This is the fixed half of a drone's outrunner motor, 1,200 a year, and holds stator and bearings on a flat mount, 64 mm wide across the arm; heights are from that mount. Two 6002 bearings (15 × 32 × 9 mm) lie at 6 to 15, fixed, and at 28 to 37, floating on a 1.5 mm wave washer; under the lower one a 20 mm washer and screw head turn with the shaft and take 4.8 mm, the stator (40 mm bore, 15 long, bonded on) starts at 20, its windings hang down to 15.5, and the 111 mm bell turns from 17 upward. Four M4 screws come from below at (±36, ±27), and three phase leads in 7.5 mm bushes enter from the arm's side at height 10.5, 9 mm apart; the propeller pulls up with 195 N and the torque peaks at 11 N m, in dust and spray.

Everything that matters here is round and must share one axis, so I turn it from 6061 and mill the openings afterwards.

A central hub carries the stator outside, on 39.96 mm above a shoulder at 20, and the bearings inside. The lower seat is 31.99 mm for a press fit, and its shoulder lies above the bearing, so the propeller's pull goes straight into metal. The upper seat is 32.02 mm, so that ring can slide on its washer. The lower bearing sits 6 mm up, which hides the turning screw head.

The floor is 6 mm thick, enough for the M4 threads. At 11 N m each screw sees only 11 / (4 × 0.045) = 61 N across. Four spokes 11 mm wide run out to the screws, with windows between them. The two at the mount's sides let air to the windings past its edges; the mount all but covers the other two.

The rim has a 2.5 mm wall, takes the three phase holes and ends at 16, 1 mm below the bell. Four shallow grooves run round it.

The part in CadQuery (millimetres):

```python
"""Motor base. z = 0 is the arm's axis, 26 mm below the mount; the arm comes from -x."""

import math
import cadquery as cq

MILL_R = 5.5
MOUNT_TOP = 24
MOTOR_SCREWS = [(x, y) for x in (-36, 36) for y in (-27, 27)]
TRAY_T = 2
TRAY_TOP = MOUNT_TOP + TRAY_T
PHASE_Y, PHASE_Z, PHASE_HOLE = (-9, 0, 9), 36.5, 7.5
MOTOR_D = 111
BASE_FLOOR = 32
BASE_RIM = 42
STATOR_BORE = 40
STATOR_Z0 = 46
BEARING_D = 32
BEARING_W = 9
BEARING_Z = (32, 54)
SEAT_D = (BEARING_D - 0.01, BEARING_D + 0.02)
PRELOAD_WASHER = (31.5, 26.5, 1.5)  # the upper outer ring floats on it
SPOKE_W = 11

HUB_END, STATOR_SEAT_D, BASE_WALL = BEARING_Z[1] + BEARING_W, 42, 2.5
BASE_OUTSIDE = [
    (STATOR_BORE / 2 - 0.52, HUB_END),
    (STATOR_BORE / 2 - 0.02, HUB_END - 0.5),
    (STATOR_BORE / 2 - 0.02, STATOR_Z0),
    (STATOR_SEAT_D / 2, STATOR_Z0),
    (STATOR_SEAT_D / 2, BASE_RIM),
    (MOTOR_D / 2, BASE_RIM),
    (MOTOR_D / 2, TRAY_TOP + 1.5),
    (MOTOR_D / 2 - 1.5, TRAY_TOP),
]
BASE_SEATS = [
    [(BEARING_D / 2 + 0.4, mouth), (d / 2, mouth + way * 0.4), (d / 2, floor), (14, floor)]
    for d, mouth, floor, way in (
        (SEAT_D[1], HUB_END, BEARING_Z[1] - PRELOAD_WASHER[2], -1),
        (SEAT_D[0], TRAY_TOP, BEARING_Z[0] + BEARING_W, 1),
    )
]
BASE_RINGS, BASE_RING_W, BASE_RING_D = (29, 32, 35, 38), 0.9, MOTOR_D - 0.8

base = (
    cq.Workplane("XZ")
    .polyline([*BASE_OUTSIDE, *BASE_SEATS[1], *reversed(BASE_SEATS[0])])
    .close()
    .revolve(360, (0, 0, 0), (0, 1, 0))
)

channel = (
    cq.Workplane("XY", origin=(0, 0, BASE_FLOOR))
    .circle(MOTOR_D / 2 - BASE_WALL)
    .circle(STATOR_SEAT_D / 2)
    .extrude(BASE_RIM - BASE_FLOOR)
)
base = base.cut(channel)

for z in BASE_RINGS:
    ring = (
        cq.Workplane("XY", origin=(0, 0, z))
        .circle(MOTOR_D)
        .circle(BASE_RING_D / 2)
        .extrude(BASE_RING_W)
    )
    base = base.cut(ring)

# windows between four spokes, one to each screw
windows = (
    cq.Workplane("XY", origin=(0, 0, TRAY_TOP))
    .circle(MOTOR_D / 2 - BASE_WALL)
    .circle(STATOR_SEAT_D / 2)
    .extrude(BASE_FLOOR - TRAY_TOP)
)
for x, y in MOTOR_SCREWS[2:]:
    spoke = (
        cq.Workplane("XY", origin=(0, 0, TRAY_TOP))
        .rect(MOTOR_D, SPOKE_W)
        .extrude(BASE_FLOOR - TRAY_TOP)
        .rotate((0, 0, 0), (0, 0, 1), math.degrees(math.atan2(y, x)))
    )
    windows = windows.cut(spoke)
windows = windows.edges("|Z").filter(lambda e: abs(e.Center().y) > 1).fillet(MILL_R + 1)
base = base.cut(windows)

screw_holes = (
    cq.Workplane("XY", origin=(0, 0, TRAY_TOP))
    .pushPoints(MOTOR_SCREWS)
    .circle(4 / 2)
    .extrude(BASE_FLOOR - TRAY_TOP)
)
phase_holes = (
    cq.Workplane("YZ", origin=(-MOTOR_D, 0, 0))
    .pushPoints([(y, PHASE_Z) for y in PHASE_Y])
    .circle(PHASE_HOLE / 2)
    .extrude(MOTOR_D - 50)
)

result = base.cut(screw_holes).cut(phase_holes)
```
